Please design a two-blade propeller for a multirotor drone. Seen from above it turns clockwise, and it must lift 15 N at 7,500 rpm with no more than 0.3 N·m.

Neighbouring rotors stand 347.5 mm apart, axis to axis, in one plane and with propellers of equal size. Leave at least 15 mm between tips.

It sits on a flat seat 21.8 mm across with a 6.0 mm stud, 21 mm long, in the middle. A washer 14 mm across and 1.6 mm thick and a nut up to 8 mm high go on top. The nut clamps with about 830 N. The propeller must run centred on the stud, and nothing may hang below the seat.

It flies outdoors in dry weather and gets broken now and then, so it should be cheap to replace. 6,000 a year.

Beech, routed to shape, is light and cheap, and its grain runs along the blades, where the pull is. With tips at 130 m/s, a blade of even section would see 700 × 130² / 2 = 5.9 MPa at its root, a small part of what beech carries along the grain.

A 330 mm diameter leaves 17.5 mm between tips. The outer blade follows a pitch of about 100 mm: at 125 mm radius it rises 3.5 mm over a 27 mm chord. Thrust and torque are to be tested.

The blade is widest, about 36 mm, near 70 to 85 mm radius and narrows toward the tip. Its nose is round, and its trailing edge is 0.5 mm thick over the outer blade, so that it survives routing and handling.

The hub is 23 mm across and covers the whole seat. At 11 mm high it leaves room on the stud for washer and full nut. The washer presses with 830 / 125 = 6.7 MPa, which beech bears across the grain. The 6.02 mm bore centres on the stud.

Routing alone doesn't balance the propeller, because beech is uneven. A blade weighs about 8.5 g, with its centre of mass 70 mm out. If one is 1% heavier, the propeller is 0.085 × 70 = 6 g·mm out of balance and shakes with 3.7 N at 7,500 rpm. Each is therefore balanced on a mandrel to 0.4 g·mm, or 0.25 N, by sanding its heavy blade. For that 1%, 6 / 120 = 0.05 g comes off at 120 mm radius. The amount differs from piece to piece, so the model shows both blades as routed.

CAD program (FreeCAD, mm):

```python
"""Clockwise propeller."""

import FreeCAD as App
import Part
from FreeCAD import Vector

stud_d = 6
prop_hub_d, prop_hub_t, prop_bore = 23, 11, stud_d + 0.02  # reamed, to centre on the stud; fitted for flight
blade_rows = [(6, 8.5, -8.5, 0.5, 0.5, 8.8, 1), (15, 8.5, -9.5, 0.5, 1.2, 7, 2.2), (26, 8.3, -10.5, 0.5, 3.6, 3.2, 4), (40, 11.5, -13, 0.5, 6.4, 1.1, 4.1),
              (55, 17, -15.5, 0.5, 8.2, 0.6, 3.4), (68, 18.5, -17.3, 0.5, 8.5, 0.5, 3.1), (85, 17, -19, 1.3, 8.2, 0.5, 2.9), (105, 14.5, -19, 2.3, 7.5, 0.5, 2.6),
              (125, 11, -16, 3.3, 6.8, 0.5, 2.2), (145, 7.5, -11, 4.1, 6.2, 0.5, 1.7), (157, 5.6, -6, 4.6, 5.8, 0.5, 1.3), (165, 4.5, -1.5, 4.8, 5.4, 0.5, 0.9)]
aerofoil = [[(0.14, 0, 0), (0, 0, 0), (0, 0.5, 0.2)], [(0, 0.5, 0.2), (0, 0.85, 0.6), (0.12, 1, 1), (0.32, 1, 1)], [(0.32, 1, 1), (0.55, 1, 1), (0.8, 1, 0.5), (1, 1, 0)]]


def blade_section(row, hand):
    r, trail, lead, trail_z, lead_z, land, crown = row
    at = lambda u, v, w: Vector(r, hand * (lead + (trail - lead) * u), lead_z + (trail_z - lead_z) * u + land * v + crown * w)
    curves = []
    for poles in aerofoil:
        bezier = Part.BezierCurve()
        bezier.setPoles([at(*pole) for pole in poles])
        curves.append(bezier.toBSpline())
    # the three curves run on smoothly, so they make one edge
    outline = curves[0]
    for curve in curves[1:]:
        outline.join(curve)
    flats = Part.makePolygon([at(1, 1, 0), at(1, 0, 0), at(*aerofoil[0][0])])
    return Part.Wire([outline.toShape()] + flats.Edges)


def blade(hand):
    return Part.makeLoft([blade_section(row, hand) for row in blade_rows], True, False, False, 8)


def propeller(hand):
    axis = Vector(0, 0, 1)
    # the hub's seam is turned away from the blades
    hub = Part.makeCylinder(prop_hub_d / 2, prop_hub_t).rotated(Vector(), axis, 90)
    first = blade(hand)
    prop = hub.fuse([first, first.rotated(Vector(), axis, 180)])
    return prop.cut(Part.makeCylinder(prop_bore / 2, prop_hub_t + 2, Vector(0, 0, -1)))


result = propeller(1)
Part.show(result)
```
